The spray tank of our drone hangs between four landing legs, and this piece ties it to one of them.

The leg is a 20 mm aluminium tube with a 1 mm wall, leaning 19.5 degrees from the vertical, its foot outward. The tank offers a level face, looking down, with an M6 thread in it 34.6 mm inward from the leg's axis, measured at the height of that face. The face lies in a pocket 40 mm wide, which ends 16 mm inward of the thread. A 6 mm round runs between the face and the pocket's walls, so the flat is 28 mm wide and ends 10 mm inward of the thread.

In a hard landing each leg takes 100 N downward from the tank. The leg must not be drilled or dented. The piece goes on from the leg's lower end after the tank is in place, and has to meet the tank wherever its moulding tolerance puts it. Spray and wash-down all season; contractors will undo it when they replace a leg. 8,000 a year.

A grip that slides along the leg answers both the tolerance in height and the ban on drilling, so this is a slit collar with a level flange, moulded in PA6-GF30.

The collar is 36 mm long with 4 mm of wall, which spreads the pressure on the thin tube. Two M3 screws close its ears on the outer side, away from the tank. At a modest 500 N each and a friction of 0.2 they hold about 400 N, against the 94 N along the leg. The bore is finished straight after moulding, so it bears over its whole length.

The flange is 4 mm thick and tilted 19.5 degrees from square to the bore, so it lies flat on the tank's face. It is 25 mm wide and stays inside the pocket. The load sits 34.6 mm off the leg, 3.5 N m, so two ribs run from the flange down the collar. A 6.6 mm hole takes the M6 bolt with 0.3 mm of room each way; beyond that the leg has to spring, which a trial fit must confirm.

CAD program (CadQuery, mm):

```python
"""Tank clamp. The origin is on the leg's axis at the height of the tank's face; z runs up the leg, and x square to it, away from the tank."""

import math
import cadquery as cq

DRAFT = 1
CORE_DRAFT = 0.7
SLIT_WAIST = 1.6  # a collar's slit at its narrowest, where the blades of the mould's halves meet
CLEAR = {3: 3.4, 4: 4.5, 5: 5.5, 6: 6.6}  # clearance holes
SOCKET_DRAFT = 0.6
SKID_X = 282
LEG_SPLAY = 19.5
LEG_D = 20
FOAM_D = 34
SKID_Z = FOAM_D / 2
COLLAR_R = 14
EAR_REACH = 23
EAR_HALF = 6
EAR_SCREW_X = 17.5
FLANGE_T = 4
TANK_CLAMP_LENGTH, TANK_CLAMP_SCREWS = 36, (-15, -29)
LUG_POCKET_TOP = 278
TANK_BOLT_X = 155


def tan(degrees):
    return math.tan(math.radians(degrees))


def leg_x(z):
    return SKID_X - (z - SKID_Z) * tan(LEG_SPLAY)


LEVEL = cq.Plane(cq.Location((0, 0, 0), (0, 1, 0), LEG_SPLAY))  # the horizontal, seen from a leg
LUG_REACH = leg_x(LUG_POCKET_TOP) - TANK_BOLT_X


def ear_half(z):
    return EAR_HALF + z * tan(CORE_DRAFT)


def slit(length):
    """A slit across y, narrowest along the slanted line from start to end (x, z) and thickening away from that line."""
    start, end = (LEG_D / 2 - 0.5, -length), (EAR_REACH - 0.5, -EAR_REACH * tan(LEG_SPLAY))
    dx, dz = end[0] - start[0], end[1] - start[1]
    waist, depth = SLIT_WAIST / 2, 25
    mouth = waist + depth * tan(SOCKET_DRAFT) * math.hypot(dx, dz) / dx
    room = cq.Workplane("XY").box(EAR_REACH - 4, 4 * SLIT_WAIST, length + 1, centered=(False, True, False)).translate((5, 0, -length - 1))
    return (
        cq.Workplane(cq.Plane(origin=(start[0], 0, start[1]), xDir=(0, 1, 0), normal=(dx, 0, dz)))
        .polyline([(-mouth, -depth), (mouth, -depth), (waist, 0), (mouth, depth), (-mouth, depth), (-waist, 0)])
        .close()
        .extrude(80, both=True)
        .intersect(room)
    )


def gussets(reach, ys, depth, above):
    """Ribs under the flange, from the collar inward."""
    top = reach * tan(LEG_SPLAY) - FLANGE_T
    run, drop = 1.5 * (reach - 14), 1.5 * depth
    below = (
        cq.Workplane("XZ")
        .polyline([(-reach, top), (-reach, top - drop), (-reach + run, top - drop)])
        .close()
        .extrude(20, both=True)
    )
    return (
        cq.Workplane("XY", origin=(0, 0, above))
        .pushPoints([(-(reach + 4) / 2, y) for y in ys])
        .rect(reach - 4, 2 * 1.7)
        .extrude(-(above + depth), taper=CORE_DRAFT)
        .cut(below)
    )


def make_tank_clamp():
    """A slit collar with two ears, hanging from a level flange."""
    length, above = TANK_CLAMP_LENGTH, 18
    height = above + length
    plan = [(-41, -8), (-36.5, -12.5), (-3, -12.5), (-3, 12.5), (-36.5, 12.5), (-41, 8)]
    top = cq.Workplane("XY", origin=(0, 0, above))

    flange = (
        top.polyline(plan).close().extrude(-height, taper=DRAFT)
        .intersect(cq.Workplane(LEVEL).rect(160, 160).extrude(-FLANGE_T))
    )

    ears = (
        top.center((8 + EAR_REACH) / 2, 0)
        .rect(EAR_REACH - 8, 2 * ear_half(above))
        .extrude(-(height - 2), taper=CORE_DRAFT)
    )
    barrel = cq.Solid.makeCone(
        COLLAR_R - length * tan(CORE_DRAFT), COLLAR_R + above * tan(CORE_DRAFT), height, cq.Vector(0, 0, -length), cq.Vector(0, 0, 1)
    )
    collar = (
        cq.Workplane(obj=barrel)
        .union(gussets(35.5, (-8.5, 8.5), 32, above))
        .union(ears)
        .intersect(cq.Workplane(LEVEL).rect(160, 160).extrude(-80))
        .union(flange)
    )

    bore = cq.Workplane("XY", origin=(0, 0, above)).circle(LEG_D / 2).extrude(-height)
    bolt_hole = cq.Workplane(LEVEL).moveTo(-LUG_REACH, 0).circle(CLEAR[6] / 2).extrude(-FLANGE_T)
    ear_screws = (
        cq.Workplane("XZ")
        .pushPoints([(EAR_SCREW_X, z) for z in TANK_CLAMP_SCREWS])
        .circle(CLEAR[3] / 2)
        .extrude(8, both=True)
    )
    return collar.cut(slit(length)).cut(bore).cut(bolt_hole).cut(ear_screws)


result = make_tank_clamp()
```
